Cold refrigerant vapour returns to a drinking fountain's compressor through this part. Heights are from the shelf on which the compressor stands; x is measured across the cabinet from its middle.

- Start: an accumulator's upward socket at x = 86, with its mouth at 200 mm.
- End: the compressor's upward suction stub at x = -110, with its mouth at 160 mm.
- Both sockets have a 9.63 mm bore, are 10 mm deep and lie in the same plane, parallel to the wall.
- The compressor's shell lies between them. It rises to 192 mm and shakes on rubber mounts.
- Foam 9 mm thick will be wrapped round this part and must clear the shell.
- Flow: 4.7 g/s of vapour at about 5 °C and 17 kg/m³, carrying some oil.
- Torch-brazed, leak-tight for the cooler's life.
- 3,000 a year.

The compressor stands in the direct path, so the line goes up, over and down. It is one piece of 9.525 × 0.75 mm copper tube with two bends, and has no joints except those at its ends.

The crossing runs at 235 mm above the shelf. With its foam, the tube's underside is at 221 mm, 29 mm above the compressor's shell, which leaves room for shaking.

The bore is 8.0 mm. At 4.7 g/s the vapour moves at 4.7 / 17 / 50.6 × 1,000 = 5.5 m/s, which should help to carry oil along; oil return is still to be tested.

Both bends have a 20 mm radius, about twice the diameter, and lie in one plane, so the tube needs no turning in the bender. The shorter leg keeps 25 mm straight. Ten of these go into the socket and the rest stays clear for the torch.

The part in CadQuery (millimetres):

```python
"""Suction line. Heights here start 300 mm below the shelf; x starts at the cabinet's middle."""

import cadquery as cq

WATER_D = 9.525
TUBE_WALL = 0.75
SOCKET = 10
TANK = (86, 25)
TAIL_Y = 72
PORT_TOP = 500  # mouth of the accumulator's socket, 200 above the shelf
SUCTION_TAIL = (TANK[0], TANK[1] + TAIL_Y)
SUCTION = (-110, 97)
STUB_TOP = 460

JOINT_Z = PORT_TOP - SOCKET
SUCTION_Z = 535
radius = 20

path = (
    cq.Workplane("XZ", origin=(0, SUCTION[1], 0))
    .moveTo(SUCTION_TAIL[0], JOINT_Z)
    .lineTo(SUCTION_TAIL[0], SUCTION_Z - radius)
    .tangentArcPoint((-radius, radius))
    .lineTo(SUCTION[0] + radius, SUCTION_Z)
    .tangentArcPoint((-radius, -radius))
    .lineTo(SUCTION[0], STUB_TOP - SOCKET)
)

result = (
    cq.Workplane("XY", origin=(*SUCTION_TAIL, JOINT_Z))
    .circle(WATER_D / 2)
    .circle(WATER_D / 2 - TUBE_WALL)
    .sweep(path)
)
```
